The front end of a servo motor bolts to a machine, carries the front shaft bearing and leads heat into the machine. Sizes in mm; distances run rearward from the mounting face, x across and y up from the shaft's axis.

- Machine: 80 square; pilot 70 h7, 3 high; four 6 mm holes on a 90 circle, at 45°.
- Bearing 47 x 14, from 1.5 to 15.5, free to slide; 604 N across. A spring washer 46.6 across fills the 2.2 before it, with 90 N.
- Shaft: 20 across, turning.
- Stator: joint face at 8.5; bore 71, with a mouth 74.6 wide and 1.2 deep for a 71 x 1.5 O-ring; its resin starts at 15.1.
- Four M4 screws from behind, at (22, 35.5) and every quarter turn, tips at 1.6.
- M3 countersunk earth screw from the front at (-21, 35.2).
- About 100 W of heat.
- 20,000 a year.

Heat, a bearing seat and a true pilot in one piece call for aluminium. At 20,000 a year I die-cast it in A380, then turn both sides and drill it in a jig.

The rear spigot is 70.94 mm across, 0.06 under the stator's bore, and reaches 15 mm, so only 0.1 mm is left to the resin for paste to fill. The bearing seat is 47.02 mm, which lets the ring slide. A 2.3 mm wall in front backs the washer, and its 20.5 mm hole clears the shaft by 0.25 mm all round.

Between seat and spigot the metal would be 12 mm thick, which casts badly. Eight pockets cored from the pilot's face leave about 3 to 4 mm on each side, with ribs between them that are 2.5 mm wide at the mouth. The M4 holes are threaded right through, so each screw grips 6.9 mm. Small chamfers and countersinks break the edges on the mounting side, so that no burr holds the face off the machine.

CAD program (build123d, mm):

```python
"""Flange."""

import math
from build123d import *

SQUARE = 80
CHANNEL_R, CHANNEL_LIP_R, CHANNEL_SPLAY = 5.2, 3, 6  # corner channels, which let a key reach the flange bolts
BODY_AT = 8.5
LOBE_X, LOBE_Y = 22, 35.5  # the M4 tie screws from behind, one beside each corner channel
M3_CLEAR = 3.4
M3_SINK_D = 6.9
STOCK = 0.5  # on the castings' machined faces
DIE_DRAFT = 1.7
CORE_DRAFT = 3.5
LEAD_IN, ROOT_R = 0.5, 0.6
REGISTER_D = 71
SPIGOT_D = REGISTER_D - 0.06
SPIGOT_EDGE = 0.3
FLANGE_T, FLANGE_R = 8, 7
PILOT_D, PILOT_H = 70, 3
BOLT_CIRCLE, BOLT_D = 90, 6
FLANGE_EDGE = 0.3  # breaks the cut edges of the mounting side: cast in at the rim and the pockets, countersunk at the holes
SHAFT_HOLE_D = 20.5  # no oil seal
NOSE_END = 15  # the flange's spigot holds the front bearing, and reaches the end turns' resin
FLANGE_POCKET_ID, FLANGE_POCKET_OD, FLANGE_POCKETS, FLANGE_RIB, FLANGE_FLOOR = 53.5, 64.5, 8, 2.5, 11.5  # cored from the pilot's face
FRONT_BEARING = (20, 47, 14, 28.6)
FRONT_BEARING_AT = 1.5
SEAT_PLAY = 0.02  # H7 seats
WAVE_H = 2.2
WASHER_AT = FRONT_BEARING_AT - WAVE_H
EARTH_ROD = (-21, 35.2)
DOWN = (Align.CENTER, Align.CENTER, Align.MAX)


def slope(degrees):
    return math.tan(math.radians(degrees))


def polar(radius, angle):
    return radius * math.cos(math.radians(angle)), radius * math.sin(math.radians(angle))


def circle_of(radius, count, first):
    return [polar(radius, first + k * 360 / count) for k in range(count)]


def pinwheel(x, y):
    return [(x, y), (-y, x), (-x, -y), (y, -x)]


TIE_SCREWS = pinwheel(LOBE_X, LOBE_Y)
BOLTS = circle_of(BOLT_CIRCLE / 2, 4, 45)


def turned(points, rounds=()):
    """The solid that a half section of (radius, z) points sweeps about z; rounds: (index of a point, radius)."""
    with BuildPart() as solid:
        with BuildSketch(Plane.XZ) as section:
            with BuildLine():
                Polyline(*points, close=True)
            make_face()
            for index, radius in rounds:
                fillet(section.vertices().sort_by_distance((*points[index], 0))[0], radius)
        revolve(section.sketch, Axis.Z)
    return solid.part


def frame_outline():
    root = (BOLT_CIRCLE / 2 - CHANNEL_R / math.sin(math.radians(45 + CHANNEL_SPLAY))) / math.sqrt(2)
    lip = root - (SQUARE / 2 - root) * slope(CHANNEL_SPLAY)
    corners = zip(pinwheel(SQUARE / 2, lip), pinwheel(root, root), pinwheel(lip, SQUARE / 2))
    with BuildSketch() as outline:
        Polygon(*[point for corner in corners for point in corner], align=None)
        fillet([v for v in outline.vertices() if abs(abs(v.X) - abs(v.Y)) < 0.01], CHANNEL_R)
        fillet([v for v in outline.vertices() if max(abs(v.X), abs(v.Y)) > SQUARE / 2 - 0.01], CHANNEL_LIP_R)
    return outline.sketch


def countersunk_hole(depth):
    """A clearance hole above z = 0 for an M3 screw whose head lies at z = 0."""
    return turned([(0, 0), (M3_SINK_D / 2, 0), (M3_CLEAR / 2, (M3_SINK_D - M3_CLEAR) / 2), (M3_CLEAR / 2, depth), (0, depth)])


def spigot_profile(face, high, inner):
    """Turned outline of a spigot on the joint face at z = face, from its bore outward."""
    r, top = SPIGOT_D / 2, face + high
    return [(inner, top), (r - SPIGOT_EDGE, top), (r, top - SPIGOT_EDGE), (r, face), (SQUARE * 0.7, face)]


def skimmed(profile, z):
    """What a tool takes off between a turned outline and the plane z."""
    return turned([*profile, (profile[-1][0], z), (profile[0][0], z)])


FRONT_SEAT_R = (FRONT_BEARING[1] + SEAT_PLAY) / 2
FLANGE_FRONT = [(0, -PILOT_H), (PILOT_D / 2 - LEAD_IN, -PILOT_H), (PILOT_D / 2, LEAD_IN - PILOT_H), (PILOT_D / 2, 0), (SQUARE * 0.7, 0)]
FLANGE_REAR = spigot_profile(BODY_AT, NOSE_END - BODY_AT, FRONT_SEAT_R - 2)
FLANGE_BORE = [(FRONT_SEAT_R + LEAD_IN, NOSE_END), (FRONT_SEAT_R, NOSE_END - LEAD_IN), (FRONT_SEAT_R, WASHER_AT), (SHAFT_HOLE_D / 2, WASHER_AT), (SHAFT_HOLE_D / 2, -PILOT_H - 1)]


def flange_casting():
    seat, pilot, spigot = FRONT_SEAT_R - STOCK, PILOT_D / 2 + STOCK, SPIGOT_D / 2 + STOCK
    front, land, top = -PILOT_H - STOCK, BODY_AT + STOCK, NOSE_END + STOCK
    with BuildPart() as casting:
        with BuildSketch(Plane.XY.offset(FLANGE_T)):
            RectangleRounded(SQUARE, SQUARE, FLANGE_R)
        extrude(amount=-FLANGE_T - STOCK, taper=DIE_DRAFT)
        chamfer(casting.faces().sort_by(Axis.Z)[0].edges(), STOCK + FLANGE_EDGE)
        with BuildSketch(Plane.XY.offset(FLANGE_T)):  # the land under the stator body
            add(frame_outline())
        extrude(amount=land - FLANGE_T)
        add(turned([(0, front), (pilot - 0.15, front), (pilot, -STOCK), (pilot + 1, -STOCK), (pilot + 1, 0), (0, 0)], [(2, ROOT_R)]))
        add(turned([(0, 0), (spigot + 1, 0), (spigot + 1, land), (spigot + 0.15, land), (spigot - 0.15, top), (0, top)], [(3, ROOT_R)]))
        floor = WASHER_AT + STOCK
        add(turned([(0, floor), (seat - 0.5, floor), (seat + 0.2, top), (0, top)], [(1, 0.8)]), mode=Mode.SUBTRACT)
        with BuildSketch(Plane.XY.offset(front)) as pockets:
            Circle(FLANGE_POCKET_OD / 2)
            Circle(FLANGE_POCKET_ID / 2, mode=Mode.SUBTRACT)
            with PolarLocations(FLANGE_POCKET_OD / 2, FLANGE_POCKETS):
                Rectangle(FLANGE_POCKET_OD - FRONT_BEARING[1], FLANGE_RIB, mode=Mode.SUBTRACT)
            fillet(pockets.vertices(), 2)
        extrude(amount=FLANGE_FLOOR - front, taper=CORE_DRAFT - 0.5, mode=Mode.SUBTRACT)
        fillet(casting.faces().filter_by(Plane.XY).filter_by_position(Axis.Z, FLANGE_FLOOR - 0.01, FLANGE_FLOOR + 0.01).edges(), 0.8)
        chamfer(casting.faces().sort_by(Axis.Z)[0].inner_wires().edges(), STOCK + FLANGE_EDGE)
        with Locations(*[(x, y, FLANGE_T) for x, y in BOLTS]):
            Cone(BOLT_D / 2 - 0.8, BOLT_D / 2 - 0.3, FLANGE_T + STOCK, align=DOWN, mode=Mode.SUBTRACT)
    return casting.part


with BuildPart() as flange:
    add(flange_casting())
    add(skimmed(FLANGE_FRONT, -PILOT_H - 2), mode=Mode.SUBTRACT)
    add(skimmed(FLANGE_REAR, NOSE_END + 2), mode=Mode.SUBTRACT)
    add(turned([(0, NOSE_END), *FLANGE_BORE, (0, FLANGE_BORE[-1][1])]), mode=Mode.SUBTRACT)
    for places, size in ((BOLTS, BOLT_D), (TIE_SCREWS, 4)):  # the tie screws' holes are M4, through
        with Locations(*[Location((x, y, 0), (180, 0, 0)) for x, y in places]):
            CounterSinkHole(size / 2, size / 2 + FLANGE_EDGE, counter_sink_angle=90)
    with Locations(EARTH_ROD):
        add(countersunk_hole(BODY_AT), mode=Mode.SUBTRACT)

result = flange.part
```
